- What it does: closes the outer face of a driverless carrier's drive wheel and keeps the hub cap in place.
- Datum: the wheel's axis and the outer face of its iron core.
- Core: 184 mm in diameter, with six M4 threads on a 150 mm circle.
- Tread: from 184 mm out to the 200 mm rolling diameter, its side 0.5 mm behind the core's face.
- Hub cap: a lip 132 mm across, level with the core's face, and a body 120 mm across that stands out from it. The cap has no screws of its own.
- The vehicle's side bumpers stand 11 mm outside the core's face; nothing may reach past them.
- It turns at up to 150 rpm and meets dust and fluff. No load but its own weight.
- Quantity: 400 a year.

One flat ring can do both jobs. Its bore of 124 mm passes the cap's 120 mm body with 2 mm around it, and overlaps the 132 mm lip by 4 mm, so the disc's own screws also hold the cap.

Outside I go to 192 mm. That covers the joint between core and tread, and stays 4 mm inside the rolling radius, off the floor.

Six M4 countersunk screws leave a smooth face where fluff can't wrap round heads. Their 9 mm countersinks go 2.25 mm deep, so 4 mm of sheet leaves 1.75 under them. At that thickness the disc stays 7 mm inside the bumpers.

There is hardly any load, so aluminium serves and keeps the wheel light. The outline and holes are laser cut, and the countersinks are made in a jig.

The part in CadQuery (millimetres):

```python
"""Wheel disc."""

from math import cos, radians, sin
import cadquery as cq

CLEAR = {3: 3.4, 4: 4.5, 5: 5.5, 6: 6.6, 8: 9}


def polar(radius, count, start=0):
    return [(radius * cos(radians(start + 360 * k / count)), radius * sin(radians(start + 360 * k / count))) for k in range(count)]


DISC_D, DISC_BORE, DISC_T, DISC_SCREWS, DISC_SINK = 192, 124, 4, polar(75, 6), 9

disc = (
    cq.Workplane("XY")
    .circle(DISC_D / 2)
    .circle(DISC_BORE / 2)
    .extrude(DISC_T)
    .faces(">Z")
    .workplane(origin=(0, 0, DISC_T))
    .pushPoints(DISC_SCREWS)
    .cskHole(CLEAR[4], DISC_SINK, 90)
)

result = disc
```
